- The plain-bearing pin of a robot finger joint, opposite the driven side.
- It is fixed in a moulded plastic cover: bore 3.96 mm, 2.05 long with a 0.2 chamfer at its inner end. Behind the cover's inner face a circuit board leaves 0.75 mm.
- Outside the cover, after a gap of 0.25 mm, a 2 mm thick plate with a plain bearing of 4.2 mm bore turns on it, through about 110° at up to 545 deg/s. Nothing may stand out beyond that plate.
- Load: 30 N across the pin, at the middle of the plate.
- It must not work its way out in years of knocks, and no screw or clip fits outside.
- 1,100 a year.

The danger here is creep: a pressed pin in plastic slowly loses its grip. So the pin gets a head, 5.4 mm across and 0.5 thick, on the inside. It can't pass the bore outwards, and the board behind, 0.25 mm away, keeps it from backing in. The press of 0.04 mm then only has to stop it rattling.

The shank is 4 mm. At the cover's face the 30 N has a lever of 1.25 mm: 37.5 Nmm on 6.3 mm³, or 6 MPa. Steel could be thinner, but the diameter spreads the load on the plastic.

The shank ends flush with the plate's outer face, 2.25 mm beyond the cover, with a 0.3 mm chamfer to lead the bearing on. The whole pin is 4.8 mm long.

I turn it from tempered 42CrMo4 bar, hard enough to run in a plain bearing without a quench afterwards, part it off behind the head and blacken it.

The model, in build123d:

```python
"""Pivot."""

from build123d import *

PAD_Z = 11.75
NOSE_Z = 11.5
PIVOT_D = 4
PIVOT_HEAD_D = 5.4
PIVOT_HEAD_T = 0.5
PIVOT_BOSS_Z = -9.45
PLATE_T = 2
SIDE = PAD_Z + PLATE_T


def outline(points, radius=0):
    """A polygon of (x, y) or (x, y, corner radius)."""
    with BuildSketch(mode=Mode.PRIVATE) as sketch:
        turn = sum(a[0] * b[1] - a[1] * b[0] for a, b in zip(points, [*points[1:], points[0]]))
        Polygon(*[p[:2] for p in points][:: 1 if turn > 0 else -1], align=None)
        for x, y, r in [(*p, radius)[:3] for p in points]:
            if r:
                fillet(sketch.vertices().sort_by_distance((x, y, 0))[0], r)
    return sketch.sketch


def turn(profile):
    """Revolves (radius, z) points about z."""
    revolve(Plane.XZ * outline(profile), Axis.Z)


def sleeve(bore, d, low, high, edge=0):
    """The profile of a ring or, without a bore, a rod, with its outer edges chamfered."""
    rim = [(d / 2 - edge, low), (d / 2, low + edge), (d / 2, high - edge), (d / 2 - edge, high)] if edge else [(d / 2, low), (d / 2, high)]
    return [(bore / 2, low), *rim, (bore / 2, high)]


PIVOT_IN, PIVOT_OUT = PIVOT_BOSS_Z + NOSE_Z, SIDE - NOSE_Z
PIVOT_PROFILE = [  # its head lies between the cover's boss and the board, so it can't creep out
    *sleeve(0, PIVOT_D, -PIVOT_OUT, PIVOT_IN, 0.3)[:3], (PIVOT_D / 2, PIVOT_IN), *sleeve(0, PIVOT_HEAD_D, PIVOT_IN, PIVOT_IN + PIVOT_HEAD_T)[1:],
]

with BuildPart() as pivot:
    turn(PIVOT_PROFILE)

result = pivot.part
```
